Inside each foam wing of a drone, a swept 8 mm carbon tube carries the outer panel and has to hand its bending to the straight main spar's 14 mm sleeve; in a 3 g turn 18 N of lift acts on the tube 252 mm beyond its outer tie, so the tie at the tube's inner end, 107 mm further in and 430 mm from the centreline, feels 42 N pushing down. There the sleeve's centre lies 487 mm behind the nose and 7 mm above the root chord, and the tube's centre 517 mm behind the nose and 2.3 mm below the chord, running outward and 18° aft. The wing's underside is 10.7 mm below the chord at the tube and its top 24 mm above, while a cover under the sleeve fills everything lower than 3.5 mm below the chord as far aft as 502 mm. Two go into each aircraft, or 3,000 a year.

Two tubes 30 mm apart and a 42 N push call for a stiff plate threaded on both. Foam between them would crush. I use 6 mm plywood, laser-cut, so the holes and the stepped outline need no tool.

The sleeve's hole is round with 0.3 mm play for glue. The other tube passes aslant, so through 6 mm of thickness it needs a slot: 10.7 mm long and 8.3 mm high.

The plate is 52 mm long and reaches 11 mm beyond each tube's centre. Its foot stays 3.5 mm below the chord over the cover, then steps down to 10 mm below behind it. That leaves 3.5 mm of wood under the slot, where the tube pushes. Around the sleeve 3.3 mm remains above and below; 42 N x 30 mm over that section gives about 4 MPa.

The model, in build123d:

```python
"""Inner link rib, lying flat: x runs aft from the nose, y up from the root chord, z through the plywood from its middle.
The wing's functions and the tube's points have x outward from the centreline, y aft and z up."""

import math
from build123d import *

PLY, THICK_PLY, RIB_PLAY = 3, 6, 0.3  # the play is filled with glue while the spars hold the sleeves in line
BODY_ROWS = [(0, 0, 790, 79, 87, 37, 1.0, 0.35), (20, 2, 790, 78, 87, 35, 0.97, 0.35), (40, 11, 783, 76, 85, 25, 0.87, 0.35),
             (60, 31, 762, 72, 82, 12, 0.8, 0.35), (80, 63, 742, 66, 76, 5, 0.85, 0.3), (100, 105, 727, 58, 66, 3.5, 1.0, 0.25),
             (120, 148, 716, 49, 51, 3, 1.12, 0.2), (140, 187, 707, 41, 37, 3, 1.22, 0.1), (160, 216, 700, 34, 27, 2.5, 1.3, 0.05),
             (180, 235, 697, 30, 22, 2, 1.35, 0), (205, 251, 696, 28, 19, 1.5, 1.35, 0)]
ROOT_X, ROOT_LE, ROOT_TE, ROOT_TOP, ROOT_BOTTOM, EDGE, REFLEX, _ = BODY_ROWS[-1]
MEMBER_YS = (274, 487)
SWEEP, DIHEDRAL = 27.6, 1
ELEVON_IN = 510
ELEVON_OUT = 1004
TIP_X = 1025
CURL_SWEEP = 40
WING_TE = [(ROOT_X, ROOT_TE), (280, 698), (355, 705), (430, 717), (ELEVON_IN, 735), (ELEVON_OUT, 862)]
WING_TOP = [(ROOT_X, ROOT_TOP), (ELEVON_IN, 19.5), (TIP_X, 9.5)]
WING_BOTTOM = [(ROOT_X, ROOT_BOTTOM), (ELEVON_IN, 13.5), (TIP_X, 6.5)]
SPAR_Z = 7
MAIN_SPAR_Y = MEMBER_YS[1]
MAIN_SLEEVE_D = 14
WING_SLEEVE_L = 330
STIFFENER_D, STIFFENER_ENDS = 8, ((420, 514, 4.5), (985, 700, 1.5))  # x, y, depth under the skin
LINK_XS, LINK_RIM, LINK_TOP, LINK_FOOT = (430, ROOT_X + WING_SLEEVE_L - THICK_PLY / 2), 11, 17.5, -3.5
COVER = [(190, 343), (338, 343), (338, 440), (380, 472), (543, 472), (543, 502), (190, 502)]


def tan(a):
    return math.tan(math.radians(a))


def between(x, table):
    """The value at x on straight lines through the table's pairs."""
    (x0, y0), (x1, y1) = next((pair for pair in zip(table, table[1:]) if x <= pair[1][0]), table[-2:])
    return y0 + (y1 - y0) * (x - x0) / (x1 - x0)


def height(s, third, edge, reflex):
    """An aerofoil's height at the share s of its chord."""
    return math.sqrt(s) * (edge + (third * math.sqrt(3) - edge) * (1.5 * (1 - s)) ** reflex)


def chord_z(x):
    return (x - ROOT_X) * tan(DIHEDRAL)


def wing_row(x):
    """Leading edge, trailing edge, height and depth at x, measured on round the tip's curl."""
    le = ROOT_LE + (min(x, TIP_X) - ROOT_X) * tan(SWEEP) + max(x - TIP_X, 0) * tan(CURL_SWEEP)
    return le, between(x, WING_TE), between(x, WING_TOP), between(x, WING_BOTTOM)


def wing_faces(x, y):
    """The heights of the wing's top and underside at x, y."""
    le, te, top, bottom = wing_row(x)
    s = (y - le) / (te - le)
    return chord_z(x) + height(s, top, EDGE, REFLEX), chord_z(x) - height(s, bottom, EDGE, 1)


STIFFENER = [Vector(x, y, wing_faces(x, y)[1] + STIFFENER_D / 2 + sunk) for x, y, sunk in STIFFENER_ENDS]
STIFFENER_WAY = (STIFFENER[1] - STIFFENER[0]).normalized()
LINKS = [STIFFENER[0] + STIFFENER_WAY * (x - STIFFENER[0].X) / STIFFENER_WAY.X for x in LINK_XS]  # where it passes the link ribs
at = LINKS[0]

front, rear, step, low = MAIN_SPAR_Y - LINK_RIM, at.Y + LINK_RIM, COVER[-1][1] + 1, math.ceil(wing_faces(at.X + PLY, at.Y)[1])
slant = (STIFFENER_D + THICK_PLY * STIFFENER_WAY.Y) / STIFFENER_WAY.X
with BuildPart() as rib:
    with BuildSketch() as plan:
        Polygon((front, LINK_FOOT), (step, LINK_FOOT), (step + 4, low), (rear, low), (rear, LINK_TOP), (front, LINK_TOP), align=None)
        fillet(plan.vertices().group_by(Axis.Y)[-1], 3)
        with Locations((MAIN_SPAR_Y, SPAR_Z)):
            Circle((MAIN_SLEEVE_D + RIB_PLAY) / 2, mode=Mode.SUBTRACT)
        with Locations((at.Y, at.Z)):
            SlotOverall(slant + RIB_PLAY, STIFFENER_D + RIB_PLAY, mode=Mode.SUBTRACT)
    extrude(amount=THICK_PLY / 2, both=True)

result = rib.part
```
